- Takes a gearbox's torque down through a hollow steering spindle to a bevel pinion at a robot's wheel.
- Datum: wheel axle's centre line; heights upward along the shaft.
- Pinion: hexagon bore 11 across flats, from 22 to 40 mm.
- Ball bearing 15 × 35 × 11 from 40 to 51, the only one on this shaft.
- Spindle bore: Ø25 from 52 to 205. The shaft goes in from below, with the bearing already on it.
- Gearbox: face at 219, output shaft Ø14 reaching down to 184, with a 5 mm key; its collar starts at 214.
- Torque 15 N m, 30 peak, both ways, at 116 rpm.
- Dry and greased inside.
- Yearly need: 240.

With one bearing at the foot, the upper end has to be carried by the gearbox's own shaft. It gets a 14 mm socket, 27 mm deep, that takes the gearbox's shaft from above. The socket is 23 mm outside, the most that passes the 25 mm spindle bore with 1 mm all round. A closed keyway would leave little over 2 mm of its wall, so the key runs in an open slot through it.

Between the ends 18 mm is enough, and it forms the shoulder for the bearing. The lower end is a milled hexagon, which carries torque both ways without a key. At 30 N m it sees about 30,000 / (0.188 × 11³) = 120 MPa in shear. The pinion's teeth, on a mean radius of 12.8 mm, also push it sideways with about 2.5 kN, 14.5 mm below the bearing: 2,500 × 14.5 / (0.104 × 11³) = 260 MPa in bending. Together that is √(260² + 3 × 120²) = 330 MPa, the reason for 42CrMo4.

The hexagon ends 0.2 mm short of the pinion's face. A washer and an M5 screw in the shaft's end can thus clamp pinion and bearing ring against the shoulder. The shaft is turned from both ends.

The model, in build123d:

```python
"""Drive shaft, upright along z. z = 0 is the ground, 165 below the wheel axle's centre line."""

import math
from types import SimpleNamespace as Sizes
from build123d import *

PITCH = {2: 0.4, 2.5: 0.45, 3: 0.5, 4: 0.7, 5: 0.8, 6: 1, 8: 1.25}
DRILL_POINT = math.tan(math.radians(20))  # height of a 140 degree point over its radius
SLIP = 0.04
SEAT = 0.01
EDGE = 0.5
X = Vector(1, 0, 0)
Z = Vector(0, 0, 1)


def frame(origin, z_dir, x_dir=None):
    return Location(Plane(origin, x_dir=x_dir, z_dir=z_dir))


def spots(points, z=0, way=Z):
    return [frame((x, y, z), way) for x, y in points]


def outline(points):
    """A face through (point, chamfer, radius) corners."""
    ends, edges = [], []
    for k, (point, bevel, radius) in enumerate(points):
        back, on = (points[k - 1][0] - point).normalized(), (points[(k + 1) % len(points)][0] - point).normalized()
        half = math.radians(back.get_angle(on)) / 2
        cut = bevel or radius / math.tan(half)
        ends.append((point + back * cut, point + on * cut))
        if radius:
            edges.append(Edge.make_three_point_arc(ends[-1][0], point + (back + on).normalized() * (radius / math.sin(half) - radius), ends[-1][1]))
        elif bevel:
            edges.append(Edge.make_line(*ends[-1]))
    edges += [Edge.make_line(a[1], b[0]) for a, b in zip(ends, ends[1:] + ends[:1]) if (a[1] - b[0]).length > 1e-6]
    return Face(Wire(edges))


def half_section(*points):
    """Half section of a round piece: each corner is (diameter, z), then its chamfer, then its radius."""
    return outline([(Vector(p[0] / 2, 0, p[1]), *(*p[2:], 0, 0)[:2]) for p in points])


def hole(kind, size, depth, places, section, **drilling):
    """Cuts the section at each place; the other words say how it is drilled."""
    cutter = Solid.revolve(half_section(*[(0, 0)][:section[0][0] > 0], *section), 360, Axis.Z)
    add([place * cutter for place in places], mode=Mode.SUBTRACT)


def tapped(size, depth, places, through=False, pitch=None):
    pitch = pitch or PITCH[size]
    core, floor = round(size - pitch, 2 if size < 4 else 1), depth + 2 * pitch
    tail = [(0, -depth)] if through else [(core, -depth), (core, -floor), (0, -floor - DRILL_POINT * core / 2)]
    hole("tap", size, depth, places, [(size, 0), (size, -depth), *tail], through=through, pitch=pitch, core=core)


def keyseat(width, length, floor, z):
    """A keyseat on the +x side of a shaft, its middle at z."""
    with BuildSketch(Plane((floor, 0, z), x_dir=Z, z_dir=X)) as sketch:
        SlotOverall(length, width)
    extrude(sketch.sketch, 2 * width, mode=Mode.SUBTRACT)


def hexagon_end(across, z0, z1):
    """Six flats on a shaft's end."""
    with BuildSketch(Plane.XY.offset(z0)) as sketch:
        Circle(across)
        RegularPolygon((across - SLIP / 2) / 2, 6, major_radius=False, mode=Mode.SUBTRACT)
    extrude(sketch.sketch, z1 - z0, mode=Mode.SUBTRACT)


TYRE_D = 330
AXLE_Z = TYRE_D / 2
SPINDLE_FOOT = 205
SHAFT_BEARING = (15, 35, 11)
PINION_HEX = 11
PINION_FACE = 22
PINION_END = 13
SHAFT_D, SHAFT_SOCKET, SHAFT_TOP = 18, 23, 374
RING_TOP = 384
SERVO = Sizes(side=60, corner=80, pilot=50, pcd=70, shaft=14, reach=35, collar=5, flange=8, gearbox=76, key=5)  # 60 mm servo face

foot, shoulder, socket = AXLE_Z + PINION_FACE + 0.2, SPINDLE_FOOT + SHAFT_BEARING[2], RING_TOP - SERVO.reach - 2
with BuildPart() as shaft:
    revolve(half_section((0, foot), (PINION_END, foot, EDGE), (PINION_END, SPINDLE_FOOT + 0.2), (SHAFT_BEARING[0] + SEAT, SPINDLE_FOOT + 0.2, EDGE), (SHAFT_BEARING[0] + SEAT, shoulder),
                         (SHAFT_D, shoulder), (SHAFT_D, socket - 10), (SHAFT_SOCKET, socket - 5), (SHAFT_SOCKET, SHAFT_TOP, EDGE), (SERVO.shaft, SHAFT_TOP, EDGE), (SERVO.shaft, socket), (0, socket)))
    hexagon_end(PINION_HEX, foot, SPINDLE_FOOT + 0.2)
    keyseat(SERVO.key, 50, SERVO.shaft / 2 - 2, SHAFT_TOP)  # an open slot for the gearbox's key
    tapped(5, 12, spots([(0, 0)], foot, -Z))

result = shaft.part
```
